This is the bottom plate of a desktop robot arm. It carries the frame and electronics and bolts to the bench. 150 a year, used indoors.

Positions in mm from the arm's upright axis, x to the rear:
- Four uprights at (±45, ±84), held by M5 screws from below; each pulls or pushes with up to 220 N.
- Bench screws M6 at (0, ±87.5) and (75, ±87.5), put in from above.
- Front shell: M3 screws from below at (-90, ±98) and (-28, ±104).
- M2.5 standoffs with 4 mm studs at (37.5 and 95.5, -34.5 and 14.5) and (-96 and 16, ±36).
- M3 screws from above at (108, ±30), (-20, 49.3) and (20, 70.7).
- A screwdriver must pass at (80, ±43).
- Cooling air enters near the front.
- The plate stays inside a rounded outline of 268 x 232, centred at x = -6.5. It stands on 2 mm rubber feet along its rim. Bolted down, it squeezes these and rests on 1.6 mm steel washers, glued on under the bench screws' holes, so only 1.6 mm is free beneath it in use.

The plate must be stiff, take threads and stay flat underneath. I cut it by laser from 5 mm S235, then drill, countersink and tap it.

The worst upright stands 45 mm from its bench screw. Over a 50 mm wide strip, less the 6.6 mm screw hole, 220 × 45 / (43.4 × 5² / 6) = 55 MPa, far below the steel's 235 MPa. The same 5 mm gives M2.5 threads two diameters of length and hides the countersunk M5 heads, so no screw but the bench screws reaches into the 1.6 mm below.

The outline is 258 x 228, which keeps the edge back under the shell. Six slots of 36 x 5 near the front let in air. They are open over about 1,050 mm², but air reaches them only through the gap beneath the plate. Round the two groups of three, that is 2 × 118 × 1.6 = 380 mm², and the cooling has to be judged by this smaller figure. Two 10 mm holes pass the screwdriver. At about 2.1 kg, the plate also keeps weight low.

CAD program (CadQuery, mm):

```python
"""Plinth."""

import math
import cadquery as cq

BASE_X, FOOT_H, PLINTH_T = -6.5, 2, 5
BASE_FULL = 4  # 2 would be an ellipse in plan
PLINTH = (129, 114)
SHELL_FLANGE = (122, 104)
POSTS = [(x, y) for x in (-45, 45) for y in (-84, 84)]
BENCH_HOLES = [(x, y) for x in (0, 75) for y in (-87.5, 87.5)]  # clearance holes for a table tapped M6 on a 25 mm grid; all lie open when the rear shell is off
SHELL_ANGLES = (126, 100, -126, -100)  # the front shell's screws
DECK_STUDS = [(80, -43), (80, 43)]
VENT, VENTS = (36, 5), [(-92, y) for y in (-66, -56, -46, 46, 56, 66)]
PANEL_SCREWS = [(108, -30), (108, 30)]
COMPUTER_AT, COMPUTER_HOLES = (76.5, -10), [(x, y) for x in (-39, 19) for y in (-24.5, 24.5)]
POWER_AT = (-40, 0)
POWER_HOLES = [(x, y) for x in (-56, 56) for y in (-36, 36)]
RESISTOR_AT, RESISTOR_HOLES = (0, 60), [(-20, -10.7), (20, 10.7)]
CLEAR = {2: 2.4, 2.5: 2.9, 3: 3.4, 4: 4.5, 5: 5.5, 6: 6.6}


def plan_point(turn, half_length, half_width):
    c, s = math.cos(turn), math.sin(turn)
    k = (abs(c) ** BASE_FULL + abs(s) ** BASE_FULL) ** (-1 / BASE_FULL)
    return BASE_X + half_length * k * c, half_width * k * s


def plan(half_length, half_width, points=120):
    """The base's outline."""
    return [plan_point(2 * math.pi * k / points, half_length, half_width) for k in range(points)]


def shell_screws():
    return [plan_point(math.radians(a), *SHELL_FLANGE) for a in SHELL_ANGLES]


def board_posts(at, holes):
    return [(at[0] + x, at[1] + y) for x, y in holes]


corners = plan(*PLINTH, 64)
outline = cq.Workplane("XY", origin=(0, 0, FOOT_H)).moveTo(*corners[0])
for k in range(0, 64, 2):
    outline = outline.threePointArc(corners[k + 1], corners[(k + 2) % 64])

plinth = (
    outline.close().extrude(PLINTH_T)
    .pushPoints(VENTS).slot2D(*VENT).cutBlind(PLINTH_T)
    # a driver reaches the deck's rear screws through these
    .pushPoints(DECK_STUDS).circle(5).cutBlind(PLINTH_T)
    # tapped M2.5 and M3
    .pushPoints(board_posts(COMPUTER_AT, COMPUTER_HOLES) + board_posts(POWER_AT, POWER_HOLES))
    .circle(2.5 / 2).cutBlind(PLINTH_T)
    .pushPoints(PANEL_SCREWS + board_posts(RESISTOR_AT, RESISTOR_HOLES))
    .circle(3 / 2).cutBlind(PLINTH_T)
    .pushPoints(BENCH_HOLES).circle(CLEAR[6] / 2).cutBlind(PLINTH_T)
)

# countersunk from below, where y runs the other way
below = cq.Workplane(cq.Plane(origin=(0, 0, FOOT_H), xDir=(1, 0, 0), normal=(0, 0, -1)))
plinth = (
    plinth.copyWorkplane(below)
    .pushPoints([(x, -y) for x, y in POSTS]).cskHole(CLEAR[5], 11.2, 90)
    .pushPoints([(x, -y) for x, y in shell_screws()]).cskHole(CLEAR[3], 6.7, 90)
)

result = plinth
```
